An arm lever on a rehabilitation couch is fixed to its drive shaft through this part, which customers see and staff wipe with disinfectant. It is welded to the outer face of a 6 mm stainless plate that takes the torque, 107 N m at peak. Measured from that face, a boss of 36 mm diameter sticks out 11 mm on the shaft's axis, and must fit inside. An M8 x 50 screw on the axis pulls the lever onto the shaft, whose end is 10 mm from the face. The lever's round neck, 26 mm in diameter, is welded on from the side, with its axis 19 mm from the face and its end 20 mm from the shaft's axis. Sixty are needed a year.

A wiped, visible and welded part suits stainless 304, polished, and the round shape is turned from bar. The outside is 50 mm in diameter. From the plate side a bore of 36.1 mm, 11.5 mm deep, slips over the boss and centres the lever, with 0.5 mm left at its end so that the plate seats first. Its play is only 0.1 mm, and the welds to plate and neck can pull it out of round by as much. So it is turned 0.5 mm under size, and bored to 36.1 mm through the plate after welding.

Above the bore the hub is solid but for a 9 mm screw hole. At 43 mm height the M8 x 50 screw reaches 17 mm into the shaft. The top tapers towards the screw head.

The neck sits in a cross-drilled seat of 26 mm, whose floor is 20 mm from the axis. That sinks its whole rim at least 1.3 mm into the round flank, so it is located before welding. It can't go much deeper: the lower part of the seat overlaps the bore, and only 2 mm of wall remain between them.

CAD program (OpenSCAD, mm):

```openscad
// Lever hub.

$fn = 96;
eps = 0.01;

CLEAR_8 = 9;  // M8 clearance hole, ISO 273 medium
LEVER_Y = 350;
HOUSING_T = 8;
HOUSING_Y = [193, 312];
DISC_T = 9;
SECTOR_T = 6;
HUB_D = 50;
HUB_H = 38;
NECK_D = 26;
NOSE_L = 9;
SHAFT_L = 28;

HUB_END = SHAFT_L + 1;
DISC_Z = 3;
DISC_BOSS = 36;
NECK_Z = LEVER_Y - HOUSING_Y[1] + HOUSING_T - NOSE_L - DISC_Z - DISC_T - SECTOR_T;
HUB_RECESS = HUB_END - DISC_Z - DISC_T - SECTOR_T + 0.5;
RECESS_R = DISC_BOSS / 2 + 0.05;
RECESS_CHAMFER = 0.5;

// A turned section (radius, z)
LEVER_HUB = [
    [RECESS_R, RECESS_CHAMFER],
    [RECESS_R + RECESS_CHAMFER, 0],
    [HUB_D / 2, 0],
    [HUB_D / 2, HUB_H - 3],
    [HUB_D / 2 - 5, HUB_H + 2],
    [11, HUB_H + 5],
    [CLEAR_8 / 2, HUB_H + 5],
    [CLEAR_8 / 2, HUB_RECESS],
    [RECESS_R, HUB_RECESS]
];
NECK_START = 20;

difference() {
    rotate_extrude()
        polygon(LEVER_HUB);

    // Seat of the neck, in the side of the hub
    translate([NECK_START, 0, NECK_Z])
        rotate([0, 90, 0])
            cylinder(d = NECK_D, h = HUB_D / 2 - NECK_START + eps);
}
```
